A window in the back of a robot's shoulder lets fitters reach the cable harness. Please design its cover; we build 400 robots a year.

The seat is a milled plane that slopes at 37°. From the window's middle, with u up the slope and v across, the window is about 25 mm along u and 79 mm along v. The casting has M3 threads at u = 17.8, v = ±71.6 and at u = −35.5, v = 0. The milled plane ends at u = 31. A foam gasket, 1.5 mm thick and squeezed to 1 mm, goes under the rim.

When the arm leans right back it passes over this place, so stay within 15 mm of the seat. The cover carries no load, but it must look like the painted arm, keep out solids of 1 mm and over (IP40), and survive being taken off many times.

Three screws and a shallow dome are enough here. At 400 a year a simple straight-pull mould pays, and ABS coloured like the paint needs no finishing.

The outline is a rounded triangle, 71 × 158 mm, that wraps the three threads and closes well outside the window. Its upper edge is at u = 29, still on the milled plane. The wall is 2.5 mm, and the crown rises to 9 mm above the seat, which leaves 6 mm below the arm's limit. The sides draw in toward the crown, so the part leaves the mould without slides.

The screw heads sit in wells with a 3 mm floor. Each well takes a steel sleeve, 4.5 mm across, that passes through floor and gasket and bears on the casting. The screw then clamps steel, the plastic does not creep under it, and the gasket is always squeezed to the same 1 mm.

CAD program (CadQuery, mm):

```python
"""Shoulder back cover."""

import math
import cadquery as cq

DRAFT = 1.5
GASKET = 1
HEAD = {3: 5.5, 4: 7, 5: 8.5, 6: 10, 8: 13, 12: 18}
SLEEVE = {3: 4.5, 4: 6}  # outer diameters of the steel sleeves under the covers' screws


def polar(length, degrees):
    return cq.Vector(length * math.cos(math.radians(degrees)), length * math.sin(math.radians(degrees)), 0)


def tangent(a, b):
    """The angle of the outward normal of the line that runs from one circle (u, v, radius) of an outline to the next."""
    u, v = b[0] - a[0], b[1] - a[1]
    return math.degrees(math.atan2(v, u) - math.acos((a[2] - b[2]) / math.hypot(u, v)))


BACK_COVER = [(14, 64, 15), (-8, 44, 22), (-12, 0, 30), (-8, -44, 22), (14, -64, 15)]
BACK_HIGH = 9
BACK_RIM = [(17.8, -71.6), (17.8, 71.6), (-35.5, 0)]  # the screws, 6.5 inside the outline
WELL_FLOOR = 3


def outline(circles, inset=0.0, level=0.0):
    """A closed run of arcs and tangents round the circles, drawn in by inset."""
    normals = [tangent(a, b) for a, b in zip(circles, circles[1:] + circles[:1])]
    circles = [(cq.Vector(u, v, level), r - inset) for u, v, r in circles]
    edges = []
    for k, (centre, r) in enumerate(circles):
        come, go, (onward, ro) = normals[k - 1], normals[k], circles[(k + 1) % len(circles)]
        sweep = (go - come) % 360
        edges.append(cq.Edge.makeThreePointArc(*(centre + polar(r, t) for t in (come, come + sweep / 2, go))))
        edges.append(cq.Edge.makeLine(centre + polar(r, go), onward + polar(ro, go)))
    return cq.Wire.assembleEdges(edges)


def pillow(circles, low, high, edge, power=3.5, wall=0.0, past=0.0):
    """The outline at level low, crowned over to a flat at level high. With wall: the room inside, which starts past below it."""
    least, rise, lean = 0.35, high - low, math.tan(math.radians(DRAFT))
    top = (1 - least**power) ** (1 / power)
    shares = [top * (1 - (1 - k / 200) ** 2) for k in range(201)]
    fine = [
        cq.Vector(edge * (1 - (1 - s**power) ** (1 / power)) + lean * rise * s, rise * s / top, 0)
        for s in shares
    ]
    run = [0.0]
    for a, b in zip(fine, fine[1:]):
        run.append(run[-1] + (b - a).Length)
    wires = []
    for k in range(10):
        i = min(range(201), key=lambda n: abs(run[n] - run[-1] * k / 9))
        along = (fine[min(i + 1, 200)] - fine[max(i - 1, 0)]).normalized()
        level = -past if k == 0 else rise - wall if k == 9 else fine[i].y - wall * along.x
        wires.append(outline(circles, fine[i].x + wall * along.y, low + level))
    return cq.Workplane(obj=cq.Solid.makeLoft(wires))


def at_screws(shape):
    return (
        cq.Workplane("XY", origin=(0, 0, GASKET))
        .pushPoints(BACK_RIM)
        .eachpoint(lambda loc: shape.moved(loc), useLocalCoordinates=True)
    )


outside = pillow(BACK_COVER, GASKET, BACK_HIGH, 10, 2.6)
room = pillow(BACK_COVER, GASKET, BACK_HIGH, 10, 2.6, wall=2.5, past=0.5)

r = HEAD[3] / 2 + 0.5
well = (
    cq.Workplane("XZ")
    .polyline([
        (0, -2),
        (SLEEVE[3] / 2, -2),
        (SLEEVE[3] / 2, WELL_FLOOR),
        (r, WELL_FLOOR),
        (r + 0.6, 45),
        (0, 45),
    ])
    .close()
    .revolve(360, (0, 0), (0, 1))
)
boss = cq.Solid.makeCone(r + 2.2, r + 2.2 + 47 * math.tan(math.radians(1)), 47, cq.Vector(0, 0, -2))

result = outside.cut(at_screws(well.val())).cut(room.cut(at_screws(boss)))
```
